This part enters the patient's joint, carries saline and guards the scope inside it.

- The scope's shaft is 4 mm. Measured from the tube's inner end, its lens centre lies on the axis at 127 mm and looks 30° to one side.
- Saline flows between shaft and tube: at least 6 mm² of open area. It should still get out if tissue covers the end.
- The hub holds the first 8 mm, silver-brazed into a bore made to suit.
- Outside diameter 6.5 mm at most, and the thinner the better.
- 20 N sideways at the tip must leave no bend.
- The end must not cut tissue as it is pushed in.
- Repeated steam at 134 °C; 1,500 a year.

Flow fixes the bore: 5.1 mm round a 4 mm shaft leaves 7.9 mm². The wall is then a balance between a thin tube and bending. With 0.35 mm the tube is 5.8 mm outside, and 20 N at 122 mm from the hub gives 2,440 / 7.7 = 317 MPa. Annealed 316L would take a set, so I use hard-drawn tube with a yield of 690 MPa. The braze heats it just where it bends most, so the heat must be brief and stay below about 700 °C: that softens the tube only in part, and 317 MPa is under half its yield. A weld there would anneal it.

It is cut to 130 mm from stock, and the end is milled to a bevel at 30° to the axis, 8 mm long. The bevel crosses the axis at 127 mm, so the lens looks out of its open side while the point stands 3 mm ahead of it. The point's corner has a 1.5 mm radius and the rims are rounded to 0.12 mm, which fits on both edges of a 0.35 mm wall.

Three 2 mm holes, 15 mm behind the tip, keep saline flowing when the end is covered. Their edges slide past tissue too, and left as cut they would be sharp: the outer ones are rounded to 0.12 mm like the rims, and the inner ones deburred. Polishing finishes the surface.

The part in FreeCAD (millimetres):

```python
"""Tube."""

import FreeCAD as App
import Part
from FreeCAD import Vector
from math import cos, radians, sin, tan

BOSS_TOP = 75
TIP = 197
TUBE_D, BORE_D = 5.8, 5.1
TUBE_SEAT = 8
TUBE_L = TIP - BOSS_TOP + TUBE_SEAT
BEVEL_L, BEVEL_ANGLE, TIP_R, RIM_R = 8, 30, 1.5, 0.12
SIDE_HOLE_D, SIDE_HOLE_Z, SIDE_HOLES = 2, TUBE_L - 15, 3
BEVEL = [(-TUBE_D / 2 - tan(radians(BEVEL_ANGLE)), TUBE_L - BEVEL_L - 1),
         (BEVEL_L * tan(radians(BEVEL_ANGLE)) - TUBE_D / 2, TUBE_L), (TUBE_D, TUBE_L)]


def band(inner_d, outer_d, z, width):
    """The section of a groove or sleeve, centred at height z."""
    low, top = z - width / 2, z + width / 2
    corners = [(inner_d / 2, low), (outer_d / 2, low), (outer_d / 2, top), (inner_d / 2, top)]
    points = [Vector(x, 0, z) for x, z in corners]
    return Part.Face(Part.makePolygon(points + points[:1]))


def bevel_section():
    """The outline cut away above the tip, with the tip's corner rounded."""
    start, corner, end = [Vector(-TUBE_D, y, z) for y, z in BEVEL]
    turn = radians(90 - BEVEL_ANGLE)
    centre = corner + Vector(0, TIP_R * tan(turn / 2), -TIP_R)
    arc = [centre + Vector(0, -sin(a), cos(a)) * TIP_R for a in (turn, turn / 2, 0)]
    outline = [
        Part.LineSegment(start, arc[0]).toShape(),
        Part.Arc(*arc).toShape(),
        Part.LineSegment(arc[2], end).toShape(),
    ]
    above = [end, Vector(-TUBE_D, TUBE_D, TUBE_L + 1), Vector(-TUBE_D, BEVEL[0][0], TUBE_L + 1), start]
    outline += [Part.LineSegment(a, b).toShape() for a, b in zip(above, above[1:])]
    return Part.Face(Part.Wire(outline))


tube = band(BORE_D, TUBE_D, TUBE_L / 2, TUBE_L).revolve(Vector(0, 0, 0), Vector(0, 0, 1), 360)
bevel = bevel_section().extrude(Vector(2 * TUBE_D, 0, 0))
tube = tube.cut(bevel).removeSplitter()

rim = [e for e in tube.Edges if e.CenterOfMass.z > SIDE_HOLE_Z and not isinstance(e.Curve, Part.Line)]
tube = tube.makeFillet(RIM_R, rim)

for i in range(SIDE_HOLES):
    angle = radians(90 + i * 360 / SIDE_HOLES)
    out = Vector(cos(angle), sin(angle), 0)
    hole = Part.makeCylinder(SIDE_HOLE_D / 2, TUBE_D / 2, out * (TUBE_D / 4) + Vector(0, 0, SIDE_HOLE_Z), out)
    tube = tube.cut(hole)
    # The hole's outer edge slides past tissue like the rims; the inner one is only deburred
    edge = [e for e in tube.Edges if e.CenterOfMass.dot(out) > BORE_D / 2
            and abs(e.CenterOfMass.z - SIDE_HOLE_Z) < SIDE_HOLE_D / 2 and not isinstance(e.Curve, Part.Line)]
    tube = tube.makeFillet(RIM_R, edge)

result = tube
Part.show(result)
```
